One end of a toy boiler's barrel, a brass tube of 44.45 mm outside diameter and 0.7 mm wall, has to be closed steam-tight for work at 1 bar and 120 C and a test at 3 bar. From the tube's edge, the closure may stand 5 mm proud and reach 10 mm in, just short of a stud's head; no fitting passes through it. People will lift the engine by this end with up to 50 N, and 1,000 are needed a year from a shop without press tools.

Pressure on a flat disc is the difficulty. At 3 bar a flat 0.8 mm plate held at a 20.7 mm radius sees about 0.75 x 0.3 x 20.7² / 0.8² = 150 MPa, too much for brass that soldering has softened. So the end is crowned outward by 1.2 mm; how much that helps is left to the pressure test.

It is spun from 0.8 mm C260 sheet over a simple former. The middle stays flat, about 21 mm across, to clamp the disc while spinning, and the corner has an inside radius of two thicknesses.

The flange is 42.95 mm across, which leaves 0.1 mm on the diameter for silver solder. It runs 5 mm into the tube, a lap of about six thicknesses, and the crown stands 3 mm proud.

The model, in FreeCAD:

```python
"""Boiler end; Z runs into the tube from the crown's outer face, and the tube's edge is at Z = 3."""

import math

import FreeCAD as App
import Part
from FreeCAD import Vector

IN = 25.4
SOLDER_GAP = 0.1  # on the diameter
BOILER_D = 1.75 * IN
BOILER_WALL, END_T, END_H, CROWN_D, CROWN_H = 0.7, 0.8, 8, 24, 1.2  # ends crowned against the pressure

radius = (BOILER_D - SOLDER_GAP) / 2 - BOILER_WALL
crown_r, corner_r = CROWN_D, 3 * END_T

# slope of the crown and the centres of its two bends
slope = math.atan2(CROWN_H, radius - CROWN_D / 2)
crown_x = CROWN_D / 2 - crown_r * math.tan(slope / 2)
corner_x = radius - corner_r
corner_z = CROWN_H + corner_r * math.tan((math.pi / 2 - slope) / 2)


def bend(x, z, r, start, end):
    """Arc about (x, z) in the XZ plane, its angles measured from straight down."""
    points = [
        Vector(x + r * math.sin(a), 0, z - r * math.cos(a))
        for a in (start, (start + end) / 2, end)
    ]
    return Part.Arc(*points).toShape()


def spun(inset):
    """Solid form of the end, its skin set in from the outside of the sheet."""
    r1, r2 = crown_r - inset, corner_r - inset
    crown = bend(crown_x, crown_r, r1, 0, slope)
    corner = bend(corner_x, corner_z, r2, slope, math.pi / 2)
    cone = Part.makeLine(
        Vector(crown_x + r1 * math.sin(slope), 0, crown_r - r1 * math.cos(slope)),
        Vector(corner_x + r2 * math.sin(slope), 0, corner_z - r2 * math.cos(slope)),
    )
    rest = Part.makePolygon([
        Vector(radius - inset, 0, corner_z),
        Vector(radius - inset, 0, END_H),
        Vector(0, 0, END_H),
        Vector(0, 0, inset),
        Vector(crown_x, 0, inset),
    ])
    profile = Part.Wire([crown, cone, corner] + rest.Edges)
    return Part.Face(profile).revolve(Vector(0, 0, 0), Vector(0, 0, 1), 360)


result = spun(0).cut(spun(END_T))
Part.show(result)
```
